The last gear of a model servo is also its output shaft. Datum: underside of the gear, on its axis.

- Driven by 11 teeth, module 0.5, 20°, shift +0.3, 10.5 mm away, z 1.5 to 4.9; ratio 31:11.
- Lower bearing 5 x 11 x 3, z 0 to 3, on a fixed post inside the gear: 196 N. Upper bearing 6 x 10 x 3, z 7.05 to 10.05, inner ring 6.8 outside: 160 N. The shaft must pull out of it by hand.
- A sensor shaft, 3 mm, comes up the axis. Its blade, 1.53 mm wide and springy, ends at z 4.9 and must turn without play.
- Arms: 25-tooth spline, 5.9 mm, top at z 15.1, M3 screw.
- Fixed stop faces, 1.3 mm from the axis toward the driving gear, from radius 5.05 outward and z 4.75 up, limit travel to ±90°.
- A 13.8 mm wheel turns on the driving axis, z 4.9 to 6.7.
- 1.27 N m; 20,000 a year.

Teeth, spline, bearing pocket, sensor slot and stop in one piece would need many set-ups if cut from bar. At 20,000 a year metal injection moulding forms the spline, the stop and the rough pocket together. It holds only about ±0.5%, though: a wheel that much too large closes the mesh by 0.028 mm (2 x 7.75 x 0.005 x tan 20°), more than its 0.025 mm of backlash. On small sizes it holds about ±0.03 mm, which is all the squeeze that the sensor's blade has. So the teeth are hobbed, the sensor slot is milled and the M3 thread is cut after sintering; the stop lug lies inside the root circle, and lets the hob pass. Case-hardening suits the 164 N on the teeth (1.27 / 0.00775), and the bearing seats are ground after it.

The wheel is 4.5 mm thick. Its underside takes the lower bearing in a 10.99 mm press-fit pocket, with about 1.5 mm of steel left outside it. A 0.2 mm relief clears the bearing's inner ring.

Above the pocket a 1.5 mm slot squeezes the 1.53 mm blade, which takes up the play. The hub is 6.8 mm across: it matches the upper bearing's inner ring and passes the neighbouring wheel with 0.2 mm to spare. The journal is 5.995 mm, a push fit, and its shoulder leaves 0.1 mm of end float.

The stop lug is 2.6 mm wide, so its flank lies 1.3 mm off centre and meets the stop faces flat at 90°.

CAD program (build123d, mm):

```python
"""Output gear."""

from collections import namedtuple
from math import acos, asin, cos, hypot, pi, radians, sin, sqrt, tan
from build123d import *

HIGH_SEAM = 24.7
Gear = namedtuple("Gear", "module teeth shift face backlash")
FIRST_WHEEL = Gear(0.3, 48, -0.3, 1, 0.05)
FIRST_PINION = Gear(0.3, 12, 0.3, 2, 0.03)
THIRD_WHEEL = Gear(0.4, 33, -0.3, 1.8, 0.025)
THIRD_PINION, OUTPUT_WHEEL = Gear(0.5, 11, 0.3, 3.4, 0.025), Gear(0.5, 31, -0.3, 4.5, 0.025)
PRESSURE_ANGLE, ROOT_FILLET = 20, 0.38  # the fillet in modules
THRUST = 0.15  # the end of each pinion on the driving axis stands so far out of the wheel pressed onto it
END_PLAY, LEAD_IN = 0.1, 0.15  # the gears on the driving axis have three times END_PLAY in all
BUSH_L = 2.4
BUSH_PROUD = 0.1
DECK_BUSH_Z = HIGH_SEAM + THRUST - BUSH_L
FIRST_Z = DECK_BUSH_Z + BUSH_L + END_PLAY
THIRD_Z = FIRST_Z + THRUST + FIRST_WHEEL.face + FIRST_PINION.face + END_PLAY
COVER_BUSH_Z = THIRD_Z + THIRD_PINION.face + THIRD_WHEEL.face + THRUST + END_PLAY
SPLINE_TEETH, SPLINE_D, SPLINE_ROOT, SPLINE_LAND, SPLINE_L = 25, 5.9, 5.1, 0.12, 4.2  # standard 25T servo spline
SPLINE_TOP, SPLINE_CHAMFER = 41.8, 0.5
ARM_THREAD, ARM_THREAD_L, ARM_DRILL, ARM_DRILL_L, ARM_SINK = 3, 5, 2.5, 6.2, 4.1  # M3 for the arm's screw
OUTPUT_Z, HUB_D = 26.7, 6.8
Bearing = namedtuple("Bearing", "bore outside width ring")
UPPER_BEARING, LOWER_BEARING = Bearing(6, 10, 3, 0.4), Bearing(5, 11, 3, 0.9)  # MR106ZZ, and an open L-1150 that runs in the gears' grease
UPPER_BEARING_Z, BEARING_PRESS = COVER_BUSH_Z + BUSH_PROUD, 0.01  # the press takes 0.006 of the lower bearing's 0.008 to 0.013 of clearance
JOURNAL_D = UPPER_BEARING.bore - 0.005
OUTPUT_PLAY = 0.1
RELIEF_D, RELIEF_H = 9, 0.2  # clears the lower bearing's inner ring and cage
SLOT_W, SLOT_L, SLOT_H = 1.5, 4.2, 2  # drives the potentiometer
STOP_LUG_W, STOP_LUG_R, STOP_LUG_H = 2.6, 6.9, 2.3  # stands on the wheel, opposite the teeth that work


def level(z):
    return Plane.XY.offset(z)


def tip_d(gear):
    return gear.module * (gear.teeth + 2 + 2 * gear.shift)


def root_d(gear):
    return tip_d(gear) - 4.5 * gear.module


def toothed(gear):
    """Outline of an involute spur gear with filleted roots, with a tooth on +x."""
    alpha, pitch = radians(PRESSURE_ANGLE), 2 * pi / gear.teeth
    base = gear.module * gear.teeth / 2 * cos(alpha)
    root, tip, blend = root_d(gear) / 2, tip_d(gear) / 2, ROOT_FILLET * gear.module
    thickness = gear.module * (pi / 2 + 2 * gear.shift * tan(alpha)) - gear.backlash / 2

    def half(r):
        roll = acos(min(base / r, 1))
        return thickness / (gear.module * gear.teeth) + tan(alpha) - alpha - tan(roll) + roll

    def point(r, angle):
        return r * cos(angle), r * sin(angle)

    # The fillet meets the flank at the radius foot, and the root circle at the angle toe from the tooth's middle.
    foot = sqrt((root + blend) ** 2 - blend**2)
    toe = half(base) + asin(blend / (root + blend))
    if foot > base:
        foot = hypot(base, sqrt((root + blend) ** 2 - base**2) - blend)
        toe = half(root + blend) + blend / base
    start = max(foot, base)

    with BuildSketch() as outline:
        with BuildLine():
            for k in range(gear.teeth):
                for side in (-1, 1):
                    flank = [point(r, k * pitch + side * half(r)) for r in (foot, start, (start + tip) / 2, tip)]
                    RadiusArc(point(root, k * pitch + side * toe), flank[0], -side * blend)
                    if start > foot:
                        Line(*flank[:2])
                    ThreePointArc(*flank[1:])
                RadiusArc(point(tip, k * pitch - half(tip)), point(tip, k * pitch + half(tip)), -tip)
                RadiusArc(point(root, k * pitch + toe), point(root, (k + 1) * pitch - toe), -root)
        make_face()
    return outline.sketch


def half_section(*points):
    """A closed outline of (radius, z) corners, to be revolved about z."""
    with BuildSketch(Plane.XZ) as section:
        Polygon(*points, align=None)
    return section.sketch


def discs(z, d, *places):
    with BuildSketch(level(z)) as outline:
        with Locations(*places):
            Circle(d / 2)
    return outline.sketch


def blind_seat(d, z0, z1, lead=0.25):
    """Half section of a blind seat that opens at z0, with a lead-in."""
    way = 1 if z1 > z0 else -1
    return half_section((0, z0), (d / 2 + lead, z0), (d / 2, z0 + way * lead), (d / 2, z1), (0, z1))


seat_z, length = UPPER_BEARING_Z - OUTPUT_PLAY - OUTPUT_Z, SPLINE_TOP - OUTPUT_Z
seat_top, seat_r = seat_z + OUTPUT_PLAY + UPPER_BEARING.width, JOURNAL_D / 2
pocket_r, tip = (LOWER_BEARING.outside - BEARING_PRESS) / 2, SPLINE_D / 2
with BuildPart() as gear:
    extrude(toothed(OUTPUT_WHEEL), OUTPUT_WHEEL.face)
    revolve(half_section((0, OUTPUT_WHEEL.face), (HUB_D / 2 + 0.02, OUTPUT_WHEEL.face), (HUB_D / 2, seat_z), (seat_r, seat_z), (seat_r, seat_top), (tip, seat_top + 0.2),
                         (tip, length - SPLINE_CHAMFER), (tip - SPLINE_CHAMFER, length), (0, length)), Axis.Z)
    with BuildSketch(level(OUTPUT_WHEEL.face)):  # the stop lug
        with Locations((-SLOT_L / 2, 0)):
            Rectangle(STOP_LUG_R, STOP_LUG_W, align=(Align.MAX, Align.CENTER))
        Circle(STOP_LUG_R, mode=Mode.INTERSECT)
    extrude(amount=STOP_LUG_H)
    with BuildSketch(level(length)):  # the spline's grooves
        mouth = (pi * SPLINE_D / SPLINE_TEETH - SPLINE_LAND) / 2
        with PolarLocations(0, SPLINE_TEETH):
            Polygon((SPLINE_ROOT / 2, -SPLINE_LAND / 2), (tip, -mouth), (tip, mouth), (SPLINE_ROOT / 2, SPLINE_LAND / 2), align=None)
            Polygon((tip, -mouth), (tip + 0.1, -mouth), (tip + 0.1, mouth), (tip, mouth), align=None)
    extrude(amount=-SPLINE_L, mode=Mode.SUBTRACT)
    sink, drilled = (ARM_SINK - ARM_THREAD) / 2, length - ARM_DRILL_L
    revolve(half_section((0, length), (ARM_SINK / 2, length), (ARM_THREAD / 2, length - sink), (ARM_THREAD / 2, length - ARM_THREAD_L), (ARM_DRILL / 2, length - ARM_THREAD_L),
                         (ARM_DRILL / 2, drilled), (0, drilled - ARM_DRILL / 2 / tan(radians(70)))), Axis.Z, mode=Mode.SUBTRACT)
    revolve(blind_seat(2 * pocket_r, 0, LOWER_BEARING.width, LEAD_IN), Axis.Z, mode=Mode.SUBTRACT)
    extrude(discs(LOWER_BEARING.width, RELIEF_D, (0, 0)), RELIEF_H, mode=Mode.SUBTRACT)
    with BuildSketch(level(LOWER_BEARING.width + RELIEF_H)):
        SlotOverall(SLOT_L, SLOT_W)
    extrude(amount=SLOT_H, mode=Mode.SUBTRACT)

result = gear.part
```
